Design the rear end plate of a 25 mm square servo motor, carrying its floating bearing and encoder board. Distances run rearward from the housing; angles anticlockwise from the front, cable side at 90°.

- Housing: 22 mm bore; two M2 threads on a 28 mm circle at 135° and 315°
- Bearing 11 × 4 mm, starting 1.5 mm inside the housing; behind it a wave spring, 10.7 × 1.8 mm fitted, 7 to 12 N
- Encoder hub: 10 mm across from 5.7 to 9 mm, with a 6.6 mm sleeve to the bearing; disc 13.5 mm across at 9 mm
- Encoder board's front face at 10.95 mm, within 0.04 mm; M2 screws at 135° and 315°, 8.8 mm from the axis
- Cover seats at 5 mm, round a 22.2 mm register; M2 screws at 45° and 225°, same circle
- M2 earth screw at 90°, 2 mm behind the datum
- 1,500 a year

Two things must be exact here: the bearing's line with the housing, and the board's distance from the disc. Milling from 6061 lets one set-up cut the 21.98 mm spigot together with the 11 mm bearing seat.

The seat is 5.8 mm deep, which is bearing plus spring. An 8 mm hole behind it passes the hub's sleeve, and an 11 mm pocket clears the hub's head. A 0.9 mm web between them takes the spring's 12 N.

The board stands on two 3.6 mm posts milled in one piece with the plate. Loose spacers would add their own length errors to the optical gap. The posts clear the disc by 0.25 mm.

The housing screws use one diagonal and the cover screws the other, so no corner has to take both. Notches 2.5 mm deep sink the housing screws' heads below the cover's seat. The earth hole ends more than 1 mm short of the bearing seat.

The model, in build123d:

```python
"""Rear shield.

z = 0 is the housing's rear face and z points forward, so distances rearward are negative; y points to the cable side.
The X_ values count from the motor's front face, 56 mm ahead of the housing's rear face.
"""

from math import cos, radians, sin
from build123d import *

SLIP = 0.02
LEAD_IN = 0.3
M2, M3, M5, DRILL_POINT = 2, 3, 5, 0.3  # a 118 degree point is 0.3 d long
PITCH = {M2: 0.4, M3: 0.5, M5: 0.8}
M2_CLEAR = 2.4
FRAME, FRAME_R = 25, 2
FRONT_L = 4.5
HOUSING_L = 51.5
REAR_L = 5
X_HOUSING = -FRONT_L - HOUSING_L
CORNER_PCD = 28
MOUNT_DIAGONAL, SCREW_DIAGONAL = 135, 45
NOTCH, NOTCH_R, NOTCH_DEPTH = 5.5, 4.5, 2.5
STATOR_D = 22
REAR_SPIGOT_L = 1.5
COVER_SPIGOT_D, COVER_SPIGOT_L = 22.2, 0.8
SHAFT_HOLE = 8  # passes the encoder hub's sleeve, which seats on the bearing's inner ring
X_EARTH = -58
EARTH_THREAD, EARTH_DRILL = 4.3, 5.3
REAR_BEARING = (5, 6.9, 11, 4)
X_REAR_BEARING = -58.5
WAVE_GAP = 1.8
X_HUB = -65
HUB_POCKET_D, HUB_POCKET_L = 11, 0.6
DISC_T = 0.2
SENSOR, SENSOR_GAP = (4, 4, 1.05), 0.7  # AEDR-9830, for a gap of 0.5 to 1; its sizes and pad order are unconfirmed
X_POST = X_HUB - DISC_T - SENSOR_GAP - SENSOR[2]
POST_D, POST_PCD, POST_THREAD, POST_DRILL = 3.6, 17.6, 4, 5
UP = (Align.CENTER, Align.CENTER, Align.MIN)


def rod(d, z0, z1, mode=Mode.ADD):
    """A round step on the z axis of the piece being built."""
    with Locations((0, 0, min(z0, z1))):
        Cylinder(d / 2, abs(z1 - z0), align=UP, mode=mode)


def bore(d, z0, z1):
    rod(d, z0, z1, Mode.SUBTRACT)


def rims(part, *places):
    """The round edges about the z axis at each (diameter, z)."""
    rounds = part.edges().filter_by(GeomType.CIRCLE)
    return [e for d, z in places for e in rounds if abs(e.radius - d / 2) < 0.004 and (e.arc_center - Vector(0, 0, z)).length < 0.004]


def tapped_hole(d, thread, drill):
    """A blind tapped hole down the z axis of the current locations, with the drill's point."""
    core = d - PITCH[d]
    Cylinder(d / 2, thread, rotation=(180, 0, 0), align=UP, mode=Mode.SUBTRACT)
    Cylinder(core / 2, drill, rotation=(180, 0, 0), align=UP, mode=Mode.SUBTRACT)
    with Locations((0, 0, -drill)):
        Cone(core / 2, 0, DRILL_POINT * core, rotation=(180, 0, 0), align=UP, mode=Mode.SUBTRACT)


def polar(r, angle):
    return r * cos(radians(angle)), r * sin(radians(angle))


def diagonal(angle, pcd=CORNER_PCD):
    """Two opposite places on a diagonal of the frame."""
    return [polar(pcd / 2, angle), polar(pcd / 2, angle + 180)]


def radial(r, angle, z=0):
    """A place at radius r whose z points away from the shaft."""
    return Rot(0, 0, angle) * Pos(r, 0, z) * Rot(0, 90, 0)


def corner_notches(angle, inner=FRAME / 2 - NOTCH, r=NOTCH_R):
    """Two opposite corners, from inner outward; as given, the room for two screw heads."""
    with BuildSketch() as notches:
        with PolarLocations((inner + FRAME / 2) * 2**0.5, 2, angle, rotate=False):
            RectangleRounded(FRAME, FRAME, r)
    return notches.sketch


seat, floor, post = REAR_BEARING[2], X_REAR_BEARING - WAVE_GAP - X_HOUSING, X_POST - X_HOUSING
with BuildPart() as shield:
    with BuildSketch():
        RectangleRounded(FRAME, FRAME, FRAME_R)
    extrude(amount=-REAR_L)
    extrude(Pos(0, 0, -REAR_L) * corner_notches(MOUNT_DIAGONAL), amount=NOTCH_DEPTH, mode=Mode.SUBTRACT)
    rod(STATOR_D - SLIP, 0, REAR_SPIGOT_L)
    rod(COVER_SPIGOT_D, -REAR_L, -REAR_L - COVER_SPIGOT_L)
    bore(seat, floor, REAR_SPIGOT_L)
    bore(SHAFT_HOLE, post, floor)
    bore(HUB_POCKET_D, post, HUB_POCKET_L - REAR_L - COVER_SPIGOT_L)
    chamfer(rims(shield, (STATOR_D - SLIP, REAR_SPIGOT_L), (seat, REAR_SPIGOT_L)), LEAD_IN)
    with Locations(*diagonal(MOUNT_DIAGONAL, POST_PCD)):  # posts for the encoder board
        rod(POST_D, post, -REAR_L)
        with Locations(Pos(0, 0, post) * Rot(180, 0, 0)):
            tapped_hole(M2, POST_THREAD, POST_DRILL)
    with Locations(*diagonal(MOUNT_DIAGONAL)):
        Hole(M2_CLEAR / 2)
    with Locations(*diagonal(SCREW_DIAGONAL)):
        Hole(M2 / 2)
    with Locations(radial(FRAME / 2, 90, X_EARTH - X_HOUSING)):
        tapped_hole(M2, EARTH_THREAD, EARTH_DRILL)

result = shield.part
```
